- Links the two hoops at the top of a hinged rear guard, and carries the two tabs by which the guard is screwed shut.
- Datum: the machine's centre line.
- The hoops are round steel tubes of 20 mm diameter. Their axes are 198 mm to the left and right of the datum, at the same height as this part.
- The tabs are flat, 40 mm wide and 6 mm thick, centred 120 mm either side of the datum. They lie on top of this part, level with the top of the hoops there, and are welded to it.
- Load: a person pulling on the guard's top with 500 N, shared by the tabs.
- Outdoors, in plain view.
- Production: 250 a year.

The tabs need a level seat between the hoops, and the hoops need a tie. A straight tube does both. I take the hoops' diameter, 20 mm, so that the tops line up and the tabs lie flat. The wall is 2 mm and the material S235, which welds easily.

It is sawn to 396 mm, the distance between the hoops' axes, and has a saddle across each end, the two in line with each other. Sawn square to 376 mm, the gap between the hoops' facing sides, it wouldn't fit: a square end touches a round tube of its own diameter only at mid-height, and the gap grows to 10 mm at the top and bottom, too wide to weld on a 2 mm wall. The saddles are 20.4 mm in diameter and centred on the hoops' axes, which leaves an even gap of 0.2 mm for the weld. Their floors are 375.6 mm apart, and the finished tube measures 392 mm over its tips. The tips can't pass the hoops from above, so the tube is turned until its saddles lie along the hoops and slid in from the front, before the tabs are welded on.

Each tab passes on 250 N, 78 mm from the nearer hoop's axis. That bends the tube with at most 19.5 N m. Its section modulus is 464 mm³, so the stress is 42 MPa. It has no holes, since the tabs take the screws.

The part in FreeCAD (millimetres):

```python
"""Cross bar. It is drawn along z, which runs from left to right on the machine; z = 0 is the machine's centre line."""

import FreeCAD as App
import Part
from FreeCAD import Vector

SIDES = (-1, 1)
AHEAD, UP = Vector(0, 1, 0), Vector(0, 0, 1)
RIM_D = 20
RIM_WALL = 2
HOOP_X = 198
WELD_PLAY = 0.4  # of a hoop in its saddle

d = RIM_D
length = 2 * HOOP_X  # as sawn; the saddles shorten its tips
wall = RIM_WALL

start = Vector(0, 0, -length / 2)
stock = Part.makeCylinder(d / 2, length, start, UP)
stock = stock.cut(Part.makeCylinder(d / 2 - wall, length, start, UP))
for s in SIDES:  # saddles for the hoops
    stock = stock.cut(Part.makeCylinder((RIM_D + WELD_PLAY) / 2, 2 * RIM_D, Vector(0, -RIM_D, s * HOOP_X), AHEAD))

result = stock
Part.show(result)
```
